This piece carries the driver board on a motor's rear bell and centres the board's sensor chip on the shaft within 0.2 mm. z = 0 on the bell, z to the back.

- Bell, up to 95 °C: 56.4 mm square with relieved corners, 12 mm centre hole, 3 mm hole at (0, 22), M3 threads 5 mm deep at (0, ±14.3).
- Shaft: 8 mm, turning, ends at z = 3.5; the sensor magnet in its end reaches z = 3.7.
- Board: underside at z = 7, 1.6 mm thick. 2.2 × 8 screws at (±11.6, 19.3), (19.8, -12.6), (-15.2, -9.4). Locating holes 1.6 mm wide at (-17, 16.5), (15.5, -17.5). Plugs push at (22.3, 9.6), a thermal pad at (0, -8).
- Cover: rim at z = 3.5, inner walls 26.6 mm from the axis, M3 screws at (25.4, 16), (-16, 25.4), (-25.4, -16), (16, -25.4). It has a 9.5 mm side window at x = -8.7, +y.
- A 6.9 × 8.9 mm plug passes near (-9.3, -20).

The board stays located when the cover is off. 30,000 a year.

At 95 °C ABS would soften, so I mould it in PBT-GF30, which holds its size.

Centring runs through two fits. An 11.88 mm collar in the bell's 12 mm hole gives 0.06 mm of play off the axis, and 1.5 mm dowels in the board's 1.6 mm holes give 0.05 mm. The sum of 0.11 mm leaves room for moulding tolerance. A peg in the 3 mm hole stops rotation, and two M3 screws of its own keep the spacer in place without the cover.

The body is a tray 3.5 mm high with a 1.8 mm floor. Four posts with 1.75 mm holes take the board screws. Plain rests stand under the plug and the pad, where the board is pushed; two more carry the dowels.

Four guides centre the cover, and a tab half fills its side window. The collar's 9 mm bore clears the shaft by 0.5 mm. A window of 13.6 × 10.6 mm passes the plug.

The model, in CadQuery:

```python
"""Spacer."""

from math import copysign, hypot, radians, tan
import cadquery as cq

FRAME = 56.4  # NEMA 23 square
SHELF, RELIEF_R, EDGE_R = 19, 4.5, 1.5  # corner reliefs that pass the head of an ISO 4762 M5 mounting bolt
SHAFT_HOLE_D = 12
SCREW_OUT, SCREW_SIDE = 25.4, 16  # cover screws, from the axis
SCREW_CLEAR = 3.4
OUTER_DRAFT = 1
LEAD_IN, ROOT_R = 0.3, 0.6
HUB_CORE_R = 14.3
CLOCK_AT, CLOCK_D = (0, 22), 3  # the spacer's second peg
SPACER_SCREWS = [(0, y * HUB_CORE_R) for y in (1, -1)]
SPACER_H = 3.5
SPACER_FLOOR, SPACER_WALL = 1.8, 2
WINDOW_X = -8.7
TAB_W, TAB_H, TAB_R = 8.4, 2.4, 0.8
GUIDE_L, GUIDE_T, GUIDE_H, GUIDE_PLAY = 7, 1.2, 1.5, 0.25
COLLAR_BORE, COLLAR_H, PEG_PLAY = 9, 1.5, 0.12
LEAD_WINDOW_AT, LEAD_WINDOW = (-9.3, -20), (13.6, 10.6, 3.9)  # passes the motor plug
BOARD_Z = 7
POST_D = 4.4
POST_HOLE = 1.75
REST_D = 2.8
POSTS = [(11.6, 19.3), (-11.6, 19.3), (19.8, -12.6), (-15.2, -9.4)]
RESTS = [(22.3, 9.6), (0, -8)]  # against the push of the power plug and of the thermal pad
DOWELS, DOWEL_D, DOWEL_H = [(-17, 16.5), (15.5, -17.5)], 1.5, 2.2  # on two more rests; they centre the encoder chip
COVER_WALL = 1.6
BOSS_R = 2.8
COVER_SCREWS = [(SCREW_OUT, SCREW_SIDE), (-SCREW_SIDE, SCREW_OUT), (-SCREW_OUT, -SCREW_SIDE), (SCREW_SIDE, -SCREW_OUT)]


def level(z):
    return cq.Workplane("XY", origin=(0, 0, z))


def frame_outline(inset=0, edge_r=EDGE_R):
    """The body's section: a square with four relieved corners."""
    half, shelf = FRAME / 2 - inset, SHELF - inset

    def on_edge(v):
        return max(abs(v.X), abs(v.Y)) > half - 0.01

    return (
        cq.Sketch()
        .rect(2 * half, 2 * shelf)
        .rect(2 * shelf, 2 * half)
        .clean()
        .reset()
        .vertices()
        .filter(lambda v: not on_edge(v))
        .fillet(RELIEF_R + inset)
        .reset()
        .vertices()
        .filter(on_edge)
        .fillet(edge_r)
        .reset()
    )


def drafted_circles(places, diameter, z0, z1, angle):
    """Round prisms from z0 to z1, narrowing by the draft angle."""
    return level(z0).pushPoints(places).circle(diameter / 2).extrude(z1 - z0, taper=angle)


def board_post(diameter):
    """With its rounded root, on a foot that is sunk in the spacer's floor."""
    root, foot = diameter / 2 + 0.1, diameter / 2 + 0.2 + ROOT_R
    profile = (
        cq.Sketch()
        .polygon([(0, 1), (foot, 1), (foot, SPACER_FLOOR), (root, SPACER_FLOOR), (diameter / 2, BOARD_Z), (0, BOARD_Z), (0, 1)])
        .reset()
        .vertices(cq.NearestToPointSelector((root, SPACER_FLOOR, 0)))
        .fillet(ROOT_R)
        .reset()
    )
    return cq.Workplane("XZ").placeSketch(profile).revolve(360, (0, 0, 0), (0, 1, 0))


def pilot(diameter, height):
    """A moulded peg with a lead-in; a negative height points it down."""
    r = diameter / 2 - abs(height) * tan(radians(0.6))
    return (
        cq.Workplane("XZ")
        .polyline([(0, 0), (diameter / 2, 0), (r, height - copysign(LEAD_IN, height)), (r - LEAD_IN, height), (0, height)])
        .close()
        .revolve(360, (0, 0, 0), (0, 1, 0))
    )


inside = FRAME / 2 - COVER_WALL - GUIDE_PLAY
spacer = level(0).placeSketch(frame_outline()).extrude(SPACER_H, taper=OUTER_DRAFT)

tray = (
    frame_outline(SPACER_WALL, 0.8)
    .push(COVER_SCREWS)
    .circle(BOSS_R + 0.3, mode="s")
    .clean()
    .reset()
    .vertices()
    .filter(lambda v: any(abs(hypot(v.X - x, v.Y - y) - BOSS_R - 0.3) < 0.001 for x, y in COVER_SCREWS))
    .fillet(0.8)
    .reset()
)
spacer = spacer.cut(
    level(SPACER_H)
    .placeSketch(tray)
    .extrude(SPACER_FLOOR - SPACER_H, taper=2)
    .faces("<Z")
    .edges()
    .fillet(ROOT_R)
)

# Four guides centre the cover.
guide_at = inside - GUIDE_T / 2 + 0.05
guides = (
    cq.Sketch()
    .push([(guide_at, 0), (-guide_at, 0)])
    .rect(GUIDE_T, GUIDE_L)
    .reset()
    .push([(0, guide_at), (0, -guide_at)])
    .rect(GUIDE_L, GUIDE_T)
    .reset()
    .vertices()
    .fillet(0.4)
    .reset()
)
spacer = spacer.union(level(SPACER_FLOOR).placeSketch(guides).extrude(SPACER_H + GUIDE_H - SPACER_FLOOR, taper=2))

# The tab half closes the cover's service window.
top = FRAME / 2 - SPACER_H * tan(radians(OUTER_DRAFT))
tab = (
    level(SPACER_H)
    .center(WINDOW_X, top - COVER_WALL / 2)
    .rect(TAB_W, COVER_WALL)
    .extrude(TAB_H, taper=OUTER_DRAFT)
    .faces(">Z")
    .edges("|Y")
    .fillet(TAB_R)
)
spacer = spacer.union(tab)

for x, y in POSTS:
    spacer = spacer.union(board_post(POST_D).translate((x, y, 0)))
for x, y in RESTS + DOWELS:
    spacer = spacer.union(board_post(REST_D).translate((x, y, 0)))
for x, y in DOWELS:
    spacer = spacer.union(pilot(DOWEL_D, DOWEL_H).translate((x, y, BOARD_Z)))
spacer = spacer.cut(drafted_circles(POSTS, POST_HOLE, BOARD_Z, 0, 0.5))

# A collar and a peg locate it in the rear bell, and two screws keep it there when the cover is off.
spacer = spacer.union(pilot(SHAFT_HOLE_D - PEG_PLAY, -COLLAR_H))
spacer = spacer.union(pilot(CLOCK_D - PEG_PLAY, -COLLAR_H).translate((*CLOCK_AT, 0)))
spacer = spacer.cut(drafted_circles(SPACER_SCREWS, SCREW_CLEAR, 0, SPACER_H, -1))
spacer = spacer.cut(drafted_circles([(0, 0)], COLLAR_BORE, 0, SPACER_H, -2))
spacer = spacer.cut(drafted_circles([(0, 0)], COLLAR_BORE, 0, -COLLAR_H, -2))

window_l, window_w, window_r = LEAD_WINDOW
lead_window = cq.Sketch().push([LEAD_WINDOW_AT]).rect(window_l, window_w).reset().vertices().fillet(window_r).reset()
spacer = spacer.cut(level(0).placeSketch(lead_window).extrude(SPACER_H, taper=-2))
spacer = spacer.cut(drafted_circles(COVER_SCREWS, SCREW_CLEAR, SPACER_H, 0, 1))

result = spacer
```
